- 200 posts a year, for the side frames of a mobile conveyor robot.
- Each stands between a low rail and an upper rail whose facing surfaces are 269.9 mm apart, and holds them at that distance.
- An M8 screw comes through each rail on the post's axis. It projects 18.4 mm into the post from below and 15.3 mm from above.
- Measured from the lower end: a 45° brace is screwed to the front face at 63 mm, and a corner bracket to the rear face at 19 mm, both with M8.
- Loads: 2.3 kN of compression, and a 1.1 kN push from the brace.
- The upper rail is 38.1 mm wide; the post should not stand out beyond it.
- Indoors, dry.

A single-cell T-slot profile matches the upper rail's 38.1 mm width and has a slot on each face. Brace and bracket can be fixed there with slot nuts, and their height needs no drilled holes.

The section has about 650 mm² of 6063-T6, so 2.3 kN is about 3.5 MPa. The brace bends the post with 1100 × 0.063 × 207 / 270 = 53 N m, or about 12 MPa. Neither load asks for a larger profile.

The length is the whole gap, 269.9 mm. The sawn ends carry the compression directly, and the screws only clamp. For them, the central bore is tapped M8 to 20 mm at both ends, which clears the longer screw by 1.6 mm. Both ends are alike, so the post can't be fitted upside down.

The part in build123d (millimetres):

```python
"""Mid post."""

import functools
from build123d import *

UP = (0, 0, 1)
DOWN = (0, 0, -1)
GRID = 38.1
HALF = GRID / 2
SLOT, LIP, SLOT_DEPTH, SLOT_ROOM, SLOT_FLOOR = 8.2, 3.3, 11, 21, 12.6
CORE_BORE, PROFILE_RADIUS, PROFILE_WALL = 6.8, 3, 2.2
END_THREAD = 20
FOOT_Z = 128
BOX_Z = 436  # underside of the upper rail


def facing(point, way, along=None):
    """A place at point whose z axis looks along way, and whose x axis looks along `along`."""
    return Plane(origin=point, z_dir=way, x_dir=along).location


def rounds(d, points, way, length, mode=Mode.ADD):
    """Cylinders that start at the points and run along way."""
    with Locations(*[facing(p, way) for p in points]):
        Cylinder(d / 2, length, align=(Align.CENTER, Align.CENTER, Align.MIN), mode=mode)


def holes(d, points, way, depth):
    rounds(d, points, way, depth, Mode.SUBTRACT)


def outline(points, radius=0, plane=Plane.XY):
    """A polygon; a corner (x, y, r) has a radius of its own."""
    with BuildSketch() as sketch:
        with BuildLine():
            Polyline([p[:2] for p in points], close=True)
        make_face()
        radii = [p[2] if len(p) > 2 else radius for p in points]
        for r in set(radii) - {0}:
            corners = [Vector(p[:2]) for p, own in zip(points, radii) if own == r]
            fillet([v for v in sketch.vertices() if any((Vector(v) - c).length < 1e-4 for c in corners)], r)
    return plane * sketch.face()


def both_sides(half):
    """The corners of a right half, followed by their mirror images."""
    return half + [(-p[0], *p[1:]) for p in half[::-1] if p[0]]


@functools.cache
def profile_section(cells):
    """One or two cells of T-slot profile side by side along x."""
    centres = [((k - (cells - 1) / 2) * GRID, 0) for k in range(cells)]
    floor, web = HALF - SLOT_DEPTH, (SLOT_ROOM - SLOT_FLOOR) / 2
    slot = outline(both_sides([(SLOT / 2, HALF + 1), (SLOT / 2, HALF - LIP), (SLOT_ROOM / 2, HALF - LIP), (SLOT_ROOM / 2, floor + web), (SLOT_FLOOR / 2, floor)]))
    void, skin = 4.2, HALF - PROFILE_WALL
    room = outline(both_sides([(HALF - SLOT_ROOM / 2 - PROFILE_WALL, skin), (HALF - SLOT_ROOM / 2 - PROFILE_WALL, SLOT_ROOM / 2), (SLOT_DEPTH, SLOT_FLOOR / 2),
                               (SLOT_DEPTH, -SLOT_FLOOR / 2), (HALF - SLOT_ROOM / 2 - PROFILE_WALL, -SLOT_ROOM / 2), (HALF - SLOT_ROOM / 2 - PROFILE_WALL, -skin)]))
    with BuildSketch() as section:
        RectangleRounded(cells * GRID, GRID, PROFILE_RADIUS)
        add([Pos(c) * Rot(Z=a) * slot for c in centres for a in (0, 180)] + [Pos(centres[0]) * Rot(Z=90) * slot, Pos(centres[-1]) * Rot(Z=-90) * slot], mode=Mode.SUBTRACT)
        with Locations(*centres):
            Circle(CORE_BORE / 2, mode=Mode.SUBTRACT)
        with GridLocations(cells * GRID - 2 * PROFILE_WALL - void, 2 * skin - void, 2, 2):
            Rectangle(void, void, mode=Mode.SUBTRACT)
        if cells == 2:
            add(room, mode=Mode.SUBTRACT)
    return section.face()


length = BOX_Z - FOOT_Z - GRID
with BuildPart() as post:
    extrude(profile_section(1), length, dir=UP)
    holes(8, [(0, 0, 0)], UP, END_THREAD)
    holes(8, [(0, 0, length)], DOWN, END_THREAD)

result = post.part
```
